Twelve times in each robot, 240 times a year, a servo without mounting lugs has to be joined to the next bracket or to the trunk, and in eight of these places given a second pivot. Put the datum on the output axis, with z towards the horn and x towards the case's far end: the case is 20 mm wide, runs from x −10 to 30.5 (31.1 at its lug roots), and has its bottom at z −19.5, with M2 screws at x −7.25 and 27.75, y ±7.25. The next piece bolts on at x 33.5 through four holes on a 14 mm circle about y 0, z 0; an M3 idler stud on the axis must end at z −23.5, and a fork's arm sweeps past at z −24.6, with the strongest servo stalling at 2.45 N m.

The case's own long screws are the only fixing it offers, so the cradle lies under them and turns up at the far end: an L of 2 mm 5052, laser-cut and folded once. At 240 a year, one simple bend matters. The two case-screw holes at x 27.75 end only 0.55 mm short of the fold, which would pull them oval if they were cut in the flat. So these two are left out of the laser's outline, and drilled to 2.4 mm from the back after folding, in a jig pinned to the other two. The model shows the folded and drilled part, with all four.

The upright twists when a joint stalls. At 20 mm wide and 2 mm thick, 2.45 N m gives 98 MPa of shear, equivalent to 170 MPa of the 193 at yield. Its inner face stands at x 31.5, which leaves 0.4 mm to the lug roots.

The four holes in the upright are tapped M2, so the next bracket is fitted from outside with no nuts. The idler stud is clinched into a 4.2 mm hole on the axis. The back lies at z −21.5, so screw heads 1.6 mm high still pass the fork's arm by 1.5 mm.

The part in FreeCAD (millimetres):

```python
"""Servo cradle."""

import FreeCAD as App
import Part
from FreeCAD import Vector

THICK = 2.0
CORNER_R = 1.5
M2_CLEAR = 2.4
CLINCH_HOLE = 4.2
SERVO_W, SERVO_NEAR, SERVO_FAR, SERVO_OVER_HORN = 20, 10, 30.5, 44.5
HORN_FACE = 25
CASE_BOTTOM = HORN_FACE - SERVO_OVER_HORN
CASE_SCREWS = [(x, y) for x in (-7.25, 27.75) for y in (-7.25, 7.25)]
BOLT_R, CENTRE_HOLE = 7, 8  # the horn's four holes and pilot, repeated in every web
BOLTS = [(BOLT_R, 0), (0, BOLT_R), (-BOLT_R, 0), (0, -BOLT_R)]
CRADLE_END = SERVO_FAR + 1 + THICK
CRADLE_BACK = CASE_BOTTOM - THICK
CRADLE_TOP = 11


def level(z):
    return App.Placement(Vector(0, 0, z), App.Rotation())


def web_plane(x):
    """The plane across a link at x; its own x runs along the joint's axis."""
    return App.Placement(Vector(x, 0, 0), App.Rotation(Vector(0, 1, 0), 90))


def bent_section(y, t, *outside):
    """Section of bent sheet whose outer face runs anticlockwise through the given corners."""
    corners = [Vector(x, y, z) for x, z in outside]
    inward = [Vector(a.z - b.z, 0, b.x - a.x).normalize() for a, b in zip(corners, corners[1:])]
    edges = []
    for depth in (0, t):
        here, radius = corners[0] + inward[0] * depth, 2 * t - depth
        for corner, m, n in zip(corners[1:], inward, inward[1:]):
            centre = corner + (m + n) * (2 * t / (1 + m.dot(n)))
            start, end = centre - m * radius, centre - n * radius
            middle = centre - (m + n).normalize() * radius
            edges.append(Part.LineSegment(here, start).toShape())
            edges.append(Part.Arc(start, middle, end).toShape())
            here = end
        edges.append(Part.LineSegment(here, corners[-1] + inward[-1] * depth).toShape())
    for end in (0, -1):
        edges.append(Part.LineSegment(corners[end], corners[end] + inward[end] * t).toShape())
    return Part.Face(Part.Wire(Part.sortEdges(edges)[0]))


def holes(plane, d, depth, spots=((0, 0),)):
    pattern = Part.makeCompound([Part.makeCylinder(d / 2, depth, Vector(x, y, 0)) for x, y in spots])
    return pattern.transformed(plane.toMatrix())


def short_edges(part, direction, t):
    """The edges through the sheet at the corners of one end of a piece."""
    reach = max(e.CenterOfMass.dot(direction) for e in part.Edges)
    return [e for e in part.Edges
            if abs(e.CenterOfMass.dot(direction) - reach) < 1e-6 and abs(e.Length - t) < 1e-6]


# Lies under the servo's case screws, carries the idler stud where the joint is a fork, and offers a tapped face at the far end
outside = (-SERVO_NEAR, CRADLE_BACK), (CRADLE_END, CRADLE_BACK), (CRADLE_END, CRADLE_TOP)
piece = bent_section(-SERVO_W / 2, THICK, *outside).extrude(Vector(0, SERVO_W, 0))
piece = piece.makeFillet(CORNER_R, short_edges(piece, Vector(-1, 0, 0), THICK) + short_edges(piece, Vector(0, 0, 1), THICK))
piece = piece.cut(holes(level(CRADLE_BACK), M2_CLEAR, THICK, CASE_SCREWS))  # the two by the fold are drilled after folding, not laser-cut
piece = piece.cut(holes(level(CRADLE_BACK), CLINCH_HOLE, THICK))
piece = piece.cut(holes(web_plane(CRADLE_END - THICK), 2, THICK, BOLTS))
piece = piece.cut(holes(web_plane(CRADLE_END - THICK), CENTRE_HOLE, THICK))

result = piece
Part.show(result)
```
